- Output wheel of an overload clutch: driven by friction on both sides, it pulls a roller chain.
- Chain No. 100 (ISO 606 20A): pitch 31.75 mm, rollers 19.05 mm, inner width 18.9 mm. 22 teeth are required.
- Turns on a bushing of 104.8 mm outside diameter, but only while slipping.
- Dry friction rings, 105.2 to 177.8 mm across, press on both faces with up to 26.6 kN.
- Largest torque 1,540 N m, in either direction: 13.8 kN of chain pull.
- Works in dust; the chain is lightly oiled, the friction faces must stay dry.
- 3,000 wanted each year.

Chain and tooth count fix the outline: a pitch circle of 31.75 / sin(180°/22) = 223.1 mm, a root circle of 204 mm and 239.9 mm over the tips. The root circle leaves 13 mm outside the friction rings.

The body is a flat disc 17.6 mm thick, which enters the chain's 18.9 mm inner width. With no boss, both faces are free for friction. Over the outer 11.5 mm each side tapers by 3 mm, so the tips are 11.6 mm wide and lead the chain on.

C45 plate is strong enough and its teeth can be induction hardened. The ring is cut from plate, turned and its teeth milled. Faces and bore are ground after hardening, because the friction rings need flat faces and the 104.9 mm bore leaves only 0.1 mm of play on the bushing. The bore's edges have 0.5 mm chamfers.

CAD program (CadQuery, mm):

```python
"""Sprocket."""

from math import cos, pi, radians, sin
import cadquery as cq

IN = 25.4
EDGE = 0.5
TEETH, CHAIN_P, ROLLER_D = 22, 1.25 * IN, 0.75 * IN
SPROCKET_D, SPROCKET_T = 239.9, 17.6
TAPER_L, TAPER_T = 11.5, 3
ROLLER_SEAT_R, SEAT_ANGLE, FLANK_R = 9.7, 129, 56  # ISO 606 gap form
FLANK_ANGLE = 16
ROOT_R = CHAIN_P / 2 / sin(pi / TEETH) - ROLLER_D / 2
SPROCKET_BORE = 104.9


def polar(center, radius, angle):
    """The point at an angle in degrees on a circle."""
    a = radians(angle)
    return center[0] + radius * cos(a), center[1] + radius * sin(a)


def tooth_gap():
    """The gap on +x, from tip to tip: flank, roller seat, flank."""
    seat_center = (ROOT_R + ROLLER_SEAT_R, 0)
    start = 180 - SEAT_ANGLE / 2
    flank_center = polar(seat_center, ROLLER_SEAT_R + FLANK_R, start)
    seat_end = polar(seat_center, ROLLER_SEAT_R, start)
    flank_mid = polar(flank_center, FLANK_R, start + 180 + FLANK_ANGLE / 2)
    flank_tip = polar(flank_center, FLANK_R, start + 180 + FLANK_ANGLE)
    return (
        cq.Workplane("XY")
        .moveTo(*flank_tip)
        .threePointArc(flank_mid, seat_end)
        .threePointArc((ROOT_R, 0), (seat_end[0], -seat_end[1]))
        .threePointArc((flank_mid[0], -flank_mid[1]), (flank_tip[0], -flank_tip[1]))
    )


gap = tooth_gap().lineTo(SPROCKET_D / 2 + ROLLER_D, 0).close().extrude(SPROCKET_T)

bore, tip = SPROCKET_BORE / 2, SPROCKET_D / 2
sprocket = (
    cq.Workplane("XZ")
    .polyline([
        (bore + EDGE, 0), (tip - TAPER_L, 0), (tip, TAPER_T), (tip, SPROCKET_T - TAPER_T),
        (tip - TAPER_L, SPROCKET_T), (bore + EDGE, SPROCKET_T),
        (bore, SPROCKET_T - EDGE), (bore, EDGE),
    ])
    .close()
    .revolve(360, (0, 0, 0), (0, 1, 0))
)
for i in range(TEETH):
    sprocket = sprocket.cut(gap.rotate((0, 0, 0), (0, 0, 1), i * 360 / TEETH))

result = sprocket
```
